Sheet-metal covers close the ends of a positioner's frame and come off for service. Each lug gives the level flange of a cover something to be screwed to.

Take the middle of the lug's edge at the wall as datum.

- Wall: upright steel plate, 6 thick, to which the lug is welded. Beside an opening, the strip free for it is only 14 high, 2.5 of it on the cover's side of the lug.
- Cover flange: steel sheet 1.5 thick, lying flat on the lug and reaching to 0.5 from the wall, at least 205 long, with two 5.5 holes 12 out from the wall and 55 to either side of the middle.
- Screws: M5 x 8, driven from outside. The far side cannot be reached once the cover is on.
- Someone may lean on the cover: 500 N, 12 from the wall.
- Painted with the frame; dry hall.
- Three in each positioner, 900 a year.

With no access from behind, the threads must be in the lug itself, and a 1.5 mm sheet could not hold them. So it is a plain bar of S235, laser-cut, then drilled and tapped in a jig before it is welded on.

Thickness 6 gives an M5 screw more than one diameter of thread, and leaves 8 of the 14 mm strip, 5.5 of it on the side away from the cover. The lug is welded on that side only, with a fillet 3 thick at the throat: a bead on the other side would hold the cover's flange off the lug. The M5 x 8 screw has 6.5 left under the sheet, so it uses the full thread.

The lug is 24 wide, which puts the two holes on its centre line, 12 from the wall. It can then be welded either way up. At 140 long it runs 15 past each hole and stays well inside the flange.

Leaning on the cover bends it at the weld with 500 × 12 = 6 N m. Over 140 x 6 that is 7 MPa. The single weld bears more, 6000 / (140 × 3² / 6) = 29 MPa, which is still little for S235. Square corners are fine, as the cover hides them.

The model, in FreeCAD:

```python
"""Lug. The origin is the middle of its face away from the cover, 12 from the edge at the wall; z points toward the cover."""

import FreeCAD as App
import Part
from FreeCAD import Vector


def tapped(at, d, start, end):
    """A metric thread."""
    return [Part.makeCylinder(d / 2, start - end, Vector(u, v, end)) for u, v in at]


LUG_T, LUG_W, LUG_HOLES = 6, 24, [(-55, 0), (55, 0)]
LUG_CUTS = tapped(LUG_HOLES, 5, LUG_T, 0)

p = Part.makeBox(140, LUG_W, LUG_T, Vector(-140 / 2, -LUG_W / 2, 0))
result = p.cut(LUG_CUTS)
Part.show(result)
```
